This pin stops a circuit breaker's truck from being cranked along while the breaker is closed: as the breaker closes, an arm with a round end of 36 mm diameter pushes the pin down 17.9 mm into a slot of a fixed bar, and a spring lifts it again. Below the arm's resting underside, a 10 mm guide bore runs from 36 to 59 mm, the bar lies from 59.5 to 65.5 mm with slots 12 mm wide and 19 mm long, and the truck's floor begins at 75 mm; the spring, 13 mm outside and 11.2 mm inside, stands on the guide and is 30 mm long at rest. If someone forces the crank, the slot's end meets the pin with about 7 kN. Yearly need: 2,000, for indoor use with occasional condensation.

With the breaker open the pin must clear the bar, and with it closed it must stand right through. At 56.5 mm long, its tip rests 3 mm above the bar; pushed down, it passes 8.9 mm beyond the bar's underside and stops just above the truck's floor.

The forced crank decides the steel. The bar's middle is 3.5 mm below the guide, so the 9.92 mm stem sees 7,000 x 3.5 / 96 = 255 MPa in bending. Mild steel S235 would yield, so I take C45.

The tip tapers to 7 mm over its last 2.5 mm, which leads it into the slot. All of the bar's thickness still meets the full stem.

The head is 16 mm across, wide enough to cover the spring. Its flat top suits the arm, whose line of contact wanders about 1.5 mm as it swings.

It is turned from bright bar and zinc-plated.

The model, in FreeCAD:

```python
"""Index pin."""

import FreeCAD as App
import Part
from FreeCAD import Vector

PLATE = 3
RAIL_Z = 930
LIMIT_AXIS = 12.5
TRUCK_Z = RAIL_Z + 4
TRAY_FLOOR = TRUCK_Z + PLATE
FORK_Z = 1030
MAIN = (274, FORK_Z)  # shaft centres as y, z
ARM_TIP_D = 36
INDEX_Z = TRAY_FLOOR + LIMIT_AXIS
INDEX_T = 6
INDEX_PIN_TOP = MAIN[1] - ARM_TIP_D / 2


def turned(profile):
    """Revolves a profile of (radius, place along the axis)."""
    points = [Vector(r, 0, z) for r, z in profile]
    face = Part.Face(Part.makePolygon(points + points[:1]))
    return face.revolve(Vector(0, 0, 0), Vector(0, 0, 1), 360)


tip = INDEX_Z + INDEX_T / 2 + 3 - INDEX_PIN_TOP
pin = turned([(0, tip), (3.5, tip), (4.96, tip + 2.5), (4.96, -6), (8, -6), (8, -1), (7, 0), (0, 0)])

result = pin
Part.show(result)
```
